This part closes the top of a drone motor's rotor and carries the propeller. Heights are from the top of the shaft's collar.

- Shaft: 4 mm, rising from the collar to 14.3 mm; its top 3 mm centre the propeller.
- Propeller: seats at 11.3 mm, with four M3 screws on a 12 mm circle.
- Steel rotor ring: bore 37.8 mm, outside 40 mm, upper end at 2.9 mm. It must stay fixed and true to the shaft.
- Fourteen magnets inside the ring, upper ends at −0.5 mm, 0.2 mm apart. Their upper side corners are bevelled by 1 mm. They need even spacing while their glue sets.
- Fixed coils below reach 0.9 mm, out to radius 16.2 mm, and need cooling air from above.
- Loads: 0.28 N m between ring and propeller, 17 N upwards, 16,000 rpm.
- Yearly number: 20,000.

Ring and propeller must run true to the shaft, so the spigot and shaft bore are turned in one chucking, from 6061-T6 for low mass. Windows, spacing teeth and threads are milled after.

The bore is 3.99 mm, a light press on the shaft with retaining compound, and its boss seats on the collar. The spigot is 37.88 mm, 0.08 mm over the ring's bore, and 3.4 mm long, so its end also stops the magnets. Fourteen teeth there, 0.95 mm wide and 0.6 mm high, fit between the bevelled corners and space the magnets without a jig.

Six windows let air reach the coils. The spokes between them are 3.2 mm wide and 2 mm thick. At 0.28 N m each takes 2.7 N over 7.8 mm, about 6 MPa in bending.

A 17 mm hub lifts the propeller 4.6 mm above the windows, which keeps the air's way open and gives the M3 threads 6.6 mm of depth.

CAD program (FreeCAD, mm):

```python
"""Cap. Its origin lies level with the spigot's end, where the magnets seat, 0.5 below the top of the shaft's collar, on
which the boss seats. Constants ending in _Z are heights from the motor's mounting face, 16.7 below the collar's top."""

import math
import FreeCAD as App
import Part
from FreeCAD import Vector

LEAD_IN = 0.3
M3 = 3
M3_MOUTH = 3.5
BEARING_BORE = 4
BELL_D = 40
SEAM_Z = 19.6
RING_BORE = 37.8
SEAM_EDGE = 0.1
POLES = 14
MAGNET_Z = 9.7
MAGNET_GAP = 0.2
MAGNET_L = 6.5
MAGNET_CORNER, COMB_H, COMB_PLAY = 1, 0.6, 0.05  # teeth on the cap space the magnets by their bevelled upper side corners
COMB_W = MAGNET_GAP + 2 * (MAGNET_CORNER - COMB_H) - COMB_PLAY
SPIGOT_Z, SPIGOT_D = MAGNET_Z + MAGNET_L, RING_BORE + 0.08  # pressed and bonded into the ring
CAP_TOP_Z, CAP_EDGE = 23.4, 0.3
CAVITY_D, WEB_Z, CAVITY_R = 35.6, 21.4, 0.3
BOSS_D, BOSS_Z = 8, 16.7
HUB_D, HUB_TOP_Z, HUB_ROOT_R = 17, 28, 0.5  # the propeller's seat
PROP_PITCH, PROP_HOLES = 12, 4  # M3 x 12 T-mount of multirotor propellers
SPOKES, SPOKE_W, WINDOW_FROM, WINDOW_TO, WINDOW_R = 6, 3.2, 9.6, 17.4, 1.7
SHAFT_D = BEARING_BORE
CAP_BORE = SHAFT_D - 0.01  # a light press with retaining compound: the propeller's torque doesn't pass the shaft

ORIGIN, Z = Vector(0, 0, 0), Vector(0, 0, 1)


def lines(*points):
    """The edges through these points (radius, height) of the section."""
    return Part.makePolygon([Vector(r, 0, z) for r, z in points]).Edges


def corner_arc(r, z, dr, dz):
    """The section's fillet at the corner (r, z), with its centre at (r + dr, z + dz)."""
    k = 1 - math.sqrt(0.5)
    return Part.Arc(Vector(r, 0, z + dz), Vector(r + k * dr, 0, z + k * dz), Vector(r + dr, 0, z)).toShape()


def window_prism(z, height):
    """The window between the spoke along x and the next one."""
    ring = Part.makeCylinder(WINDOW_TO, height, Vector(0, 0, z)).cut(
        Part.makeCylinder(WINDOW_FROM, height, Vector(0, 0, z)))
    above = Part.makeBox(BELL_D, BELL_D, height, Vector(0, SPOKE_W / 2, z))
    below = Part.makeBox(BELL_D, BELL_D, height, Vector(0, -SPOKE_W / 2 - BELL_D, z))
    below.rotate(ORIGIN, Z, 360 / SPOKES)
    prism = ring.common(above).common(below).Solids[0]
    return prism.makeFillet(WINDOW_R, [e for e in prism.Edges if e.BoundBox.ZLength > height / 2])


bore, boss, hub = CAP_BORE / 2, BOSS_D / 2, HUB_D / 2
cavity, spigot, band = CAVITY_D / 2, SPIGOT_D / 2, BELL_D / 2
foot, seam, web, top, seat = (z - SPIGOT_Z for z in (BOSS_Z, SEAM_Z, WEB_Z, CAP_TOP_Z, HUB_TOP_Z))

# the section includes a full rim as high as the comb's teeth
section = [corner_arc(boss, web, CAVITY_R, -CAVITY_R)]
section += lines((boss + CAVITY_R, web), (cavity - CAVITY_R, web))
section += [corner_arc(cavity, web, -CAVITY_R, -CAVITY_R)]
section += lines((cavity, web - CAVITY_R), (cavity, -COMB_H), (spigot - LEAD_IN, -COMB_H), (spigot - LEAD_IN, 0),
                 (spigot, LEAD_IN), (spigot, seam), (band - SEAM_EDGE, seam), (band, seam + SEAM_EDGE),
                 (band, top - CAP_EDGE), (band - CAP_EDGE, top), (hub + HUB_ROOT_R, top))
section += [corner_arc(hub, top, HUB_ROOT_R, HUB_ROOT_R)]
section += lines((hub, top + HUB_ROOT_R), (hub, seat - LEAD_IN), (hub - LEAD_IN, seat), (bore + LEAD_IN, seat),
                 (bore, seat - LEAD_IN), (bore, foot + LEAD_IN), (bore + LEAD_IN, foot), (boss, foot),
                 (boss, web - CAVITY_R))
cap = Part.Face(Part.Wire(section)).revolve(ORIGIN, Z, 360)

# cut the rim away between the teeth
tooth = Part.makeBox(spigot / 2, COMB_W, COMB_H, Vector(cavity - spigot / 4, -COMB_W / 2, -COMB_H))
teeth = [tooth.rotated(ORIGIN, Z, i * 360 / POLES) for i in range(POLES)]
gaps = Part.makeCylinder(band, COMB_H, Vector(0, 0, -COMB_H)).cut(teeth)
cap = cap.cut(gaps)

window = window_prism(web, top - web)
cap = cap.cut([window.rotated(ORIGIN, Z, i * 360 / SPOKES) for i in range(SPOKES)])

sink = (M3_MOUTH - M3) / 2  # 90 degree countersink
hole = Part.makeCylinder(M3 / 2, seat - web, Vector(PROP_PITCH / 2, 0, web))
mouth = Part.makeCone(M3 / 2, M3_MOUTH / 2, sink, Vector(PROP_PITCH / 2, 0, seat - sink))
for i in range(PROP_HOLES):
    angle = i * 360 / PROP_HOLES
    cap = cap.cut(hole.rotated(ORIGIN, Z, angle)).cut(mouth.rotated(ORIGIN, Z, angle))

result = cap
Part.show(result)
```
